At three heights a cross rail ties the front column of a delivery robot to its rack, 450 a year. From the rail's middle, slotted 20 mm posts begin at ±230, each offering an M5 screw on the rail's centre line and a plate whose 5.8 mm wide lugs reach 4 mm into the rail's end, above and below; the column's flat back touches the front face, with M5 threads at ±57 and, behind the top rail only, M4 socket screws at ±44 that must be turned from inside the rack. Shelves fix to the upper or lower face with M4 slot nuts. A push on the screen presses the top rail with 240 N and pulls the middle one with 60 N, and cartons slide along the rear face.

Slot nuts above and below, and lugs in the ends, point to stock 20 x 20 slotted aluminium profile, sawn to 460 mm. Its 4.2 mm bore is the right core for M5, so the ends are only tapped, 14 mm deep.

The column's screws go in from the rack side through 5.5 mm holes at ±57. On the lips of the 6.2 mm slot their 8.5 mm heads would bear by little more than 1 mm a side. A 9 mm counterbore, 6.1 deep, goes down to the slot's floor, so that the heads press on the solid core. A 5 mm high head then lies 1.1 mm below the face, clear of the cartons.

At ±44, 4 mm holes let a 3 mm key through to the M4 screws in the column. Only the top rail needs them, but all three are drilled alike: one part to make and stock, and no wrong place to fit it.

The part in CadQuery (millimetres):

```python
"""Front rail. The tie screws bear on its core; a key reaches the M4 screws in the column through it.
Drawn from its middle, with its length along z, its rear face toward -y and its upper face toward +x."""

import cadquery as cq

SIDES = (1, -1)
CLEAR = {3: 3.4, 4: 4.5, 5: 5.5, 6: 6.6, 8: 9}
PROFILE, PROFILE_R, PROFILE_BORE = 20, 1.5, 4.2
SLOT_W, SLOT_LIP, SLOT_ROOM, SLOT_SIDE, SLOT_DEPTH = 6.2, 1.8, 11, 3.4, 6.1
RACK_W = 500
CROSS_RAIL_L = RACK_W - 2 * PROFILE
RAIL_THREAD, KEY_HOLE, TIE_SEAT = 14, 4, 9  # blind joints, tightened through the posts
TIE_X = 57
POD_SCREW_X = 44


def slot_corners():
    """One slot of the profile, on its +y face."""
    face = PROFILE / 2
    half = [(SLOT_W / 2, face), (SLOT_W / 2, face - SLOT_LIP), (SLOT_ROOM / 2, face - SLOT_LIP), (SLOT_ROOM / 2, face - SLOT_SIDE),
            (SLOT_ROOM / 2 - SLOT_DEPTH + SLOT_SIDE, face - SLOT_DEPTH)]
    return half + [(-x, y) for x, y in half[::-1]]


def rail(length):
    bar = cq.Workplane("XY").box(PROFILE, PROFILE, length).edges("|Z").fillet(PROFILE_R)
    slot = cq.Workplane("XY").polyline(slot_corners()).close().extrude(length / 2, both=True)
    for i in range(4):
        bar = bar.cut(slot.rotate((0, 0, 0), (0, 0, 1), 90 * i))
    bar = bar.faces(">Z").workplane(origin=(0, 0, 0)).hole(PROFILE_BORE)
    for end in (">Z", "<Z"):
        bar = bar.faces(end).workplane(origin=(0, 0, 0)).hole(5, RAIL_THREAD)
    return bar


RAIL_BACK = cq.Workplane("XZ", origin=(0, -PROFILE / 2, 0))
RAIL_TIES, RAIL_KEY_HOLES = ([(0, s * z) for s in SIDES] for z in (TIE_X, POD_SCREW_X))

result = (
    rail(CROSS_RAIL_L)
    .copyWorkplane(RAIL_BACK)
    .pushPoints(RAIL_TIES)
    .cboreHole(CLEAR[5], TIE_SEAT, SLOT_DEPTH)
    .copyWorkplane(RAIL_BACK)
    .pushPoints(RAIL_KEY_HOLES)
    .hole(KEY_HOLE)
)
```
